On a core winding machine, a hand-set diameter gauge stands beside the presser head, and this base joins the gauge's two steel side cheeks to the head's fixed plate; 30 are needed a year, for a dry shop. Measured from the plate's face, the gauge screw's axis and the cheeks' lower end, the cheeks are 4.76 mm thick, 114 mm high and 49 mm apart about the axis, and begin 7.94 mm out from the plate; the 22 mm plate ends 57.5 mm to one side, a moving slide passes 32.5 mm to the other, and 44.5 mm toward the plate's end lie two M8 heads, sunk in 14 mm counterbores, at heights 27 and 102 mm, which may be covered. A hand may lean on the gauge's wheel with 150 N, 62 mm out from the plate.

The load is small: 150 N x 62 mm = 9.3 N m, which pulls about 96 N on a screw 97 mm above the lower edge. A flat plate will do, so I laser-cut it from 7.94 mm S235 and weld the cheeks to it.

It is 114 mm high like the cheeks. One edge lies flush with the outer face of the cheek next to the slide, 29.3 mm from the axis, which leaves the slide 3.2 mm. The other edge runs out to the plate's end, for a total width of 86.8 mm.

Three countersunk M6 screws hold it. Two sit on the axis between the cheeks, at heights 17 and 97 mm. The third is 45.5 mm out at height 62 mm, between the two M8 heads, its centre at least 35 mm from theirs, so its thread meets solid plate. It also steadies the foot against a sideways push on the wheel.

The part in FreeCAD (millimetres):

```python
"""Gauge foot.

The origin lies on the machine's spindle axis, in the back of the head's plate. The plate's face is at x = 22.225,
the gauge screw's axis at y = -99.5 and the cheeks' lower end at z = 133.
"""

import FreeCAD as App
import Part
from FreeCAD import Vector

CLEARANCE = {3: 3.4, 4: 4.5, 5: 5.5, 6: 6.6, 8: 9, 10: 11, 12: 13.5, 16: 17.5, 20: 22}

PL5 = 4.76
PL8 = 7.94
PL22 = 22.225
HEAD_T = PL22
HEAD_Y = (-157, 66)
GAUGE_AT = (84, -99.5)
GAUGE_W = 49
GAUGE_Z = (133, 247)
GAUGE_FOOT_X = (HEAD_T, HEAD_T + PL8)
# seat: the level on X of the foot's outer face, with which the heads lie flush; spots: their places (y, z); grip: from the seat to the tapped piece
GAUGE_FOOT_SCREWS = {
    "d": 6,
    "seat": GAUGE_FOOT_X[1],
    "spots": [(GAUGE_AT[1], 150), (GAUGE_AT[1], 230), (-145, 195)],
    "grip": PL8,
}


def block(xs, ys, zs):
    return Part.makeBox(xs[1] - xs[0], ys[1] - ys[0], zs[1] - zs[0], Vector(xs[0], ys[0], zs[0]))


def clear(part, d, seat, spots, grip):
    """Clearance holes for a set of screws, with their countersinks."""
    way = Vector(-1, 0, 0)
    for y, z in spots:
        at = Vector(seat, y, z)
        part = part.cut(Part.makeCylinder(CLEARANCE[d] / 2, grip, at, way))
        part = part.cut(Part.makeCone(1.12 * d, 0, 1.12 * d, at, way))
    return part


foot = block(GAUGE_FOOT_X, (HEAD_Y[0], GAUGE_AT[1] + GAUGE_W / 2 + PL5), GAUGE_Z)
result = clear(foot, **GAUGE_FOOT_SCREWS)
Part.show(result)
```
